Requirements for a lid over a service window in a robot's arm:

- Window: 114 × 62 mm, corner radius 20, in a flat face that is 82.1 mm wide between the arm's rounded edges.
- Threads in that face: four M3, 7 deep, on 108 × 67 mm, centred on the window.
- One lid faces up, one faces down over the work; it may stand out 15 mm at most.
- It comes off for service and goes back on many times.
- Nothing may catch on it as the arm swings, screw heads included.
- It carries no load but a hand's pressure, in a dry hall.
- 3,000 are needed a year.

The lid must overlap a 62 mm window, yet stay on a flat 82.1 mm wide. It becomes 124 × 82 mm with 12 mm corners, moulded in ABS and parted at its rim. It stands 8 mm high, and its flanks slope inward by 3.5 mm, so parts and sleeves slide off.

The wall is 2.5 mm, with 1.3 mm radii in the hollow's corners so that the plastic flows and doesn't crack there.

Screws sit in wells on 2.5 mm seats. A 3 mm head then ends 2.5 mm below the top, and an M3 × 8 screw reaches 5.5 mm into the arm's 7 mm thread. The clamping force goes through solid corners straight to the arm, so repeated tightening doesn't bow the lid.

Where these corners meet the side walls, the plastic is thicker than elsewhere and may sink slightly. I accept that on a service lid.

The model, in build123d:

```python
"""Access cover."""

import math
from functools import cache
from build123d import *

CLEAR = {3: 3.4, 4: 4.5, 5: 5.5, 6: 6.6, 8: 9}
HEAD = {3: 5.5, 4: 7, 5: 8.5, 6: 10, 8: 13}
COVE = 1.3  # inside radius between the walls of the small mouldings
CAP_WALL = 2.5
LID_L = 124
LID_W = 82
LID_H = 8
LID_R = 12
LID_SCREWS = (108, 67)
LID_SEAT = 2.5


def tan(degrees):
    return math.tan(math.radians(degrees))


def corners(size, x=0.0, y=0.0):
    return [(x + i * size[0] / 2, y + j * size[1] / 2) for i, j in ((-1, -1), (1, -1), (1, 1), (-1, 1))]


def rounded(length, width, radius, plane=Plane.XY):
    with BuildSketch(plane) as outline:
        RectangleRounded(length, width, radius)
    return outline.sketch.face()


def level(z, up=True):
    """The plane at height z, looking up or down, with x kept."""
    return Plane((0, 0, z), (1, 0, 0), (0, 0, 1 if up else -1))


def posts(spots, r, low, high, draft):
    """Drafted round bosses of radius r at the height high, which grow toward low."""
    wide = r + abs(high - low) * tan(draft)
    planes = [Plane((x, y, low), z_dir=(0, 0, high - low)) for x, y in spots]
    return [Solid.make_cone(wide, r, abs(high - low), p) if draft else Solid.make_cylinder(r, abs(high - low), p) for p in planes]


def screw_wells(spots, d, seat, top):
    """Drafted counterbores down to the height seat, and the holes beneath them."""
    return posts(spots, HEAD[d] / 2 + 0.4, top + 1, seat, 1) + posts(spots, CLEAR[d] / 2, seat + 1, -1, 0)


def lid_outline(inset, z):
    return rounded(LID_L - 2 * inset, LID_W - 2 * inset, LID_R - inset, level(z))


@cache
def access_cover_outside():
    with BuildPart() as skin:
        loft([lid_outline(0, 0), lid_outline(0.04, 2), lid_outline(3.5, LID_H)], ruled=True)
        fillet(skin.edges().group_by(Axis.Z)[-1], 2.5)
        add(screw_wells(corners(LID_SCREWS), 3, LID_SEAT, LID_H), mode=Mode.SUBTRACT)
    return skin.part


@cache
def access_cover_room():
    with BuildPart() as room:
        loft([lid_outline(CAP_WALL, 0), lid_outline(CAP_WALL + 0.04, 1.4), lid_outline(CAP_WALL + 2.4, LID_H - CAP_WALL)], ruled=True)
        for x, y in corners(LID_SCREWS):
            extrude(rounded(20, 20, 5, Plane((x + math.copysign(5, x), y + math.copysign(5, y), LID_H))), amount=-LID_H - 1, taper=1, mode=Mode.SUBTRACT)
        fillet(edges() - edges().group_by(Axis.Z)[0], COVE)
    return room.part


with BuildPart() as cover:
    add(access_cover_outside())
    add(access_cover_room(), mode=Mode.SUBTRACT)

result = cover.part
```
